- Housing of a robot's hand. It swings about axis y and carries the tool drive along x. Datum: where the axes cross.
- Bend reducer's ring: seat at y = -128, flange 294 mm, body 246 mm, twelve M10 on a 270 mm circle.
- Far side: a bearing 100 × 140 × 20 mm from y = 106 to 126, with a shaft seal 120 mm across and 12 mm wide inside it.
- Tool reducer's ring: seat at x = 215, body 206 mm reaching back to x = 172, twelve M10 on a 228 mm circle.
- Gear cartridge: 100 mm across, flange 142 mm seated at x = 150, four M8 on a 124 mm circle. Mitre gears mesh round the datum, in oil.
- Stops strike its flanks at x = 195, 125 mm from the x axis.
- Mastering: for the bend (A5), a gauge cartridge in the fork feels for a notch with an 8 mm shank, seated at x = 138, y = 110, z = 0. For the tool drive (A6), a setting key lies along x in a slot in the nose's rim, toward +z, 8 mm wide, 7 mm deep and 16 mm long from the seat at x = 215.
- Room: 153 mm radius about y behind the nose, and up to y = 130.
- Load: 500 kg at x = 640; peaks of 8 kNm about y and 4 kNm about x.
- Coolant mist; 500 a year.

Two reducers at right angles, a bearing and a gear cartridge must hold their places to each other, so they share one casting. Its seats are milled and the bearing fits finish-bored.

A drum 298 mm across backs the bend reducer's flange and stays 4 mm inside the allowed radius. Its wall is about 18 mm round the gear room. The drum closes toward the far bearing and ends at y = 126.

The nose is 250 mm across, which puts its flanks where the stops strike. Round the tool reducer it is a ring 22 mm thick with the M10 threads in its middle. The bending there, 8 × (640 - 172) / 640 = 5.9 kNm, gives about 7 MPa. Strength is no issue, so threads, stiffness and sound casting set the walls.

Ductile iron suits all three. Cores form the gear room and the nose, and a threaded port at the back takes the oil plug.

The model, in CadQuery:

```python
"""Swing housing."""

import math
import cadquery as cq

STOCK = 4  # machining stock on castings
PITCH = {8: 1.25, 10: 1.5}


def facing(way, x=0, y=0, z=0):
    """The work plane through a point that looks along +X, -X, +Y, -Y, +Z or -Z."""
    normal = tuple((way[1] == axis) * int(way[0] + "1") for axis in "XYZ")
    return cq.Plane((x, y, z), (0, 1, 0) if way[1] == "X" else (1, 0, 0), normal)


def offset(plane, distance):
    return cq.Plane(plane.origin + plane.zDir * distance, plane.xDir, plane.zDir)


def circle_of(count, d, start=None):
    """A bolt circle; it straddles the x axis unless a start angle is given."""
    first = 180 / count if start is None else start
    angles = [math.radians(first + 360 * k / count) for k in range(count)]
    return [(d / 2 * math.cos(a), d / 2 * math.sin(a)) for a in angles]


CENTRE = [(0, 0)]


class Bolts:
    """A pattern of like screws; grip is the thickness that they clamp."""

    def __init__(self, spots, size, length, grip):
        self.spots = spots
        self.size = size
        self.length = length
        self.grip = grip


class Reducer:
    """A two-stage cycloidal unit: the carrier's face at z = 0, the motor toward +z, the ring's flange seated at z = seat."""

    def __init__(self, flange, body, length, seat, ring_bolts, output):
        self.flange = flange
        self.body = body
        self.length = length
        self.seat = seat
        self.ring_bolts = ring_bolts
        self.output = output  # where the carrier's face lies along the joint's axis


R5 = Reducer(294, 246, 132, 57, Bolts(circle_of(12, 270), 10, 40, 22), -185)
R6 = Reducer(250, 206, 90, 47, Bolts(circle_of(12, 228), 10, 40, 22), 262)
GAUGE_REACH, GAUGE_EAR_T, NOTCH_D, NOTCH_H = 24, 12, 8, 7
GAUGE_RISE = GAUGE_REACH + 1 + NOTCH_H  # from a notch's seat to its cartridge's: the pin passes 1 above it until the probe presses it down
SEAT140 = 139.98
CARTRIDGE_D = 100
CARTRIDGE_SEAT = 150
CARTRIDGE_BOLTS = Bolts(circle_of(4, 124, 0), 8, 20, 10)
GAP_Y = 130
SWING_D, NOSE_D, SWING_TOP = R5.flange + 4, 250, 126
A5_GAUGE_X = 138


def turned(profile, plane=cq.Plane.XY()):
    """Revolves corners (diameter, z) about the plane's normal; a third number rounds that corner."""
    corners = [(d / 2, *rest) for d, *rest in profile]
    points = [c[:2] for c in corners]
    outline = cq.Sketch().polygon([*points, points[0]])
    for x, y, radius in (c for c in corners if len(c) == 3):
        outline = outline.reset().vertices(cq.NearestToPointSelector((x, y, 0))).fillet(radius)
    return (
        cq.Workplane(cq.Plane(plane.origin, plane.xDir, -plane.yDir))
        .placeSketch(outline.reset())
        .revolve(360, (0, 0, 0), (0, 1, 0))
    )


LEAD_IN = 0.8


def seat(plane, d, height, fit=False):
    """A round milled face or bore with its floor in the plane. A fit is finish-bored, with a lead-in."""
    mouth = [(d, height - LEAD_IN), (d + 2 * LEAD_IN, height)] if fit else [(d, height)]
    return turned([(0, 0), (d, 0), *mouth, (0, height)], plane)


def holes(plane, spots, d, depth, wide, deep, point=140):
    """Like drilled holes under a work plane, widened to a thread or a reamed fit; depth is that of the full diameter."""
    tip = depth + d / 2 / math.tan(math.radians(point / 2))
    tool = turned([(0, -tip), (d, -depth), (d, -deep), (wide, -deep), (wide, 0), (0, 0)]).val()
    return (
        cq.Workplane(plane)
        .pushPoints(spots)
        .eachpoint(lambda loc: tool.moved(loc), useLocalCoordinates=True)
    )


def thread(plane, spots, size, depth, pitch=0):
    pitch = pitch or PITCH[size]
    return holes(plane, spots, round(size - pitch, 1), depth + 3 * pitch, size, depth)


def tapped(plane, bolts):
    return thread(plane, bolts.spots, bolts.size, math.ceil(bolts.length - bolts.grip + 2 * PITCH[bolts.size]))


def cut_ring_seat(body, unit, look):
    """Face, pilot bore and threads for a reducer's ring; look is the plane of its carrier's face, away from the motor."""
    face = offset(look, -unit.seat)
    return (
        body
        .cut(seat(face, unit.flange + 20, STOCK))
        .cut(seat(offset(look, -unit.length - 2), unit.body, unit.length + 2 - unit.seat, fit=True))
        .cut(tapped(face, unit.ring_bolts))
    )


A5_FACE, A6_FACE = facing("-Y", y=R5.output), facing("+X", R6.output)
FORK_GAUGE = facing("+Y", A5_GAUGE_X, GAP_Y + GAUGE_EAR_T)
NOSE_FLOOR, SWING_FACE = facing("+X", CARTRIDGE_SEAT), facing("+Y", y=SWING_TOP)
SWING_NOTCH, SWING_PORT = offset(FORK_GAUGE, -GAUGE_RISE), facing("-X", -SWING_D / 2 - 2, -20)


def swing_body():
    bottom = R5.output + R5.seat - STOCK
    front = R6.output - R6.seat + STOCK
    barrel = turned([(0, bottom), (SWING_D, bottom), (SWING_D, 75, 70), (196, SWING_TOP + STOCK), (0, SWING_TOP + STOCK)], facing("+Y"))
    nose = turned([(0, 40), (190, 40), (226, 135, 80), (NOSE_D, 172, 30), (NOSE_D, front), (0, front)], facing("+X"))
    return barrel.union(nose)


def swing_rooms():
    barrel = turned([(0, -140), (R5.body - 8, -140), (R5.body - 8, R5.output + R5.length + 1), (SWING_D - 36, -40, 10),
                     (SWING_D - 36, 62, 50), (204, 88), (110, 88), (110, 138), (0, 138)], facing("+Y"))
    nose = turned([(0, 60), (140, 60), (140, 126, 8), (CARTRIDGE_D - 8, 126), (CARTRIDGE_D - 8, CARTRIDGE_SEAT + 3),
                   (R6.body - 8, CARTRIDGE_SEAT + 3, 12), (R6.body - 8, 226), (0, 226)], facing("+X"))
    return barrel.union(nose)


swing = swing_body().cut(swing_rooms())

# A5's seat and the bores opposite
swing = cut_ring_seat(swing, R5, A5_FACE)
swing = (
    swing
    .cut(seat(SWING_FACE, 230, STOCK))
    .cut(seat(offset(SWING_FACE, -20), SEAT140, 20, fit=True))
    .cut(seat(offset(SWING_FACE, -33), 120, 13, fit=True))
)

# A6's seat, with the slot in its rim for the setting key
swing = cut_ring_seat(swing, R6, A6_FACE)
zero_slot = (
    cq.Workplane(offset(A6_FACE, -R6.seat - 16))
    .center(0, NOSE_D / 2 + 5)
    .slot2D(24, 8, 90)
    .extrude(16)
)
swing = swing.cut(zero_slot)

# the cartridge's seat in the nose
swing = (
    swing
    .cut(seat(NOSE_FLOOR, 148, STOCK))
    .cut(seat(offset(NOSE_FLOOR, -26), CARTRIDGE_D, 26, fit=True))
    .cut(tapped(NOSE_FLOOR, CARTRIDGE_BOLTS))
)

# the gauge notch's reamed hole and the threaded port
swing = (
    swing
    .cut(seat(SWING_NOTCH, 24, 10))
    .cut(holes(SWING_NOTCH, CENTRE, NOTCH_D - 0.3, 11, NOTCH_D, 10))
    .cut(thread(SWING_PORT, CENTRE, 16, 24, 1.5))
)

result = swing
```
